A removable cover is needed for the back of a robot's elbow, 120 a year, taken off by students about 40 times a year. From the elbow's pivot, X forward and Y up, the housing ends in a flat face at X -46. That face is 92 mm wide and runs from Y -56 to 87, its corners rounded 42 mm at the top and 14 at the bottom. It has M3 threads at Y 69, 29 mm to each side, and at Y -47, 34 mm to each side. Behind it a motor reaches X -71 and cable bends reach X -78. The elbow swings between two cheeks 96 mm apart, and as it folds, its back passes a throat 109 mm from the pivot. Nothing loads the cover but hands.

This is a light shell with rounded, stepped walls, and 120 a year won't repay a mould, so it is laser-sintered in PA12 with 2.5 mm walls and painted to match the arm.

It continues the housing's 92 mm outline, which leaves 2 mm to each cheek. The back is at X -82, so its inside at -79.5 just clears the cables. A square upper rear corner would swing at √(82² + 87²) = 120 mm and hit the throat at 109. Rounded to 44 mm, it stays within about 103. Below Y 19 the cap steps in by 5 mm on each side.

Four posts carry the M3 screws with 5 mm of nylon under each head. The heads lie in notches open to the outside, so a key reaches them straight from behind.

The part in CadQuery (millimetres):

```python
"""Elbow cap."""

import math
import cadquery as cq

CLEAR = {3: 3.4, 4: 4.5, 5: 5.5, 6: 6.6, 8: 9.0}
HEAD = {3: 5.5, 4: 7.0, 5: 8.5, 6: 10.0, 8: 13.0}
BIG_FORK_SIDE = 46
ELBOW_BACK = -82
ELBOW_REAR = -46
ELBOW_LOW = -56
ELBOW_TOP = 87
CAP_STEP = 19  # the cap is narrower under this height
COVER_WALL = 2.5
ELBOW_CAP_SCREWS = [(y, side * z) for y, z in ((69, 29), (-47, 34)) for side in (1, -1)]  # up, across

# the housing's rear face, whose Z points backward into the cap
ELBOW_REAR_FACE = cq.Plane(origin=(ELBOW_REAR, 0, 0), xDir=(0, 1, 0), normal=(-1, 0, 0))
UNDER_M3 = 5


def tongues(d, z0, z1, spots, reach=20):
    """Rods drawn out across the rear face, away from the middle."""
    middles = [(x, y + math.copysign(reach / 2, y)) for x, y in spots]
    return (
        cq.Workplane(ELBOW_REAR_FACE)
        .workplane(offset=z0)
        .pushPoints(middles)
        .slot2D(reach + d, d, 90)
        .extrude(z1 - z0)
    )


def elbow_form(low, x0, x1, wall=0, half=BIG_FORK_SIDE, foot=14):
    """Seen along the forearm: round on top, with the slight ridge along the middle that the cast housing has for its draft."""
    top, low, half = ELBOW_TOP - wall, low + wall, half - wall
    points = [(low - 0.5, 0), (low + 0.7, half), (top - 1, half), (top + 0.2, 0), (top - 1, -half), (low + 0.7, -half)]
    return (
        cq.Workplane("YZ", origin=(x0, 0, 0))
        .polyline(points)
        .close()
        .extrude(x1 - x0)
        .edges("|X and (>Z or <Z)")
        .edges(">Y")
        .fillet(42 - wall)
        .edges("|X and (>Z or <Z)")
        .edges("<Y")
        .fillet(foot - wall)
    )


def elbow_cap_shell(wall=0):
    back, open_end = ELBOW_BACK + wall, ELBOW_REAR + bool(wall)
    low, top = ELBOW_LOW - 1 + wall, ELBOW_TOP + 2 - wall
    half = BIG_FORK_SIDE + 3 - wall
    back_form = (
        cq.Workplane("XY", origin=(back, low, -half))
        .box(-back, top - low, 2 * half, centered=False)
        .edges("|Z and <X")
        .edges("<Y")
        .fillet(7 - wall)
        .edges("|Z and <X")
        .edges(">Y")
        .fillet(44 - wall)
        .faces("|Z")
        .edges("<X")
        .fillet(6.5 - wall)  # runs on along the tangent edges
    )
    inset = BIG_FORK_SIDE - 5 - wall
    step = cq.Workplane("XY", origin=(-99, -99, inset)).box(
        ELBOW_REAR - 4 + wall + 99, CAP_STEP + wall + 99, 60 - inset, centered=False
    )
    return (
        elbow_form(ELBOW_LOW, back - 1, open_end, wall)
        .cut(step)
        .cut(step.mirror("XY"))
        .intersect(back_form)
    )


posts = tongues(11, -2, 50, ELBOW_CAP_SCREWS)
holes = cq.Workplane(ELBOW_REAR_FACE).pushPoints(ELBOW_CAP_SCREWS).circle(CLEAR[3] / 2).extrude(UNDER_M3)

cap = (
    elbow_cap_shell()
    .cut(elbow_cap_shell(COVER_WALL).cut(posts))
    .cut(holes)
    .cut(tongues(HEAD[3] + 1, UNDER_M3, 50, ELBOW_CAP_SCREWS))  # the heads lie in open notches
)

result = cap
```
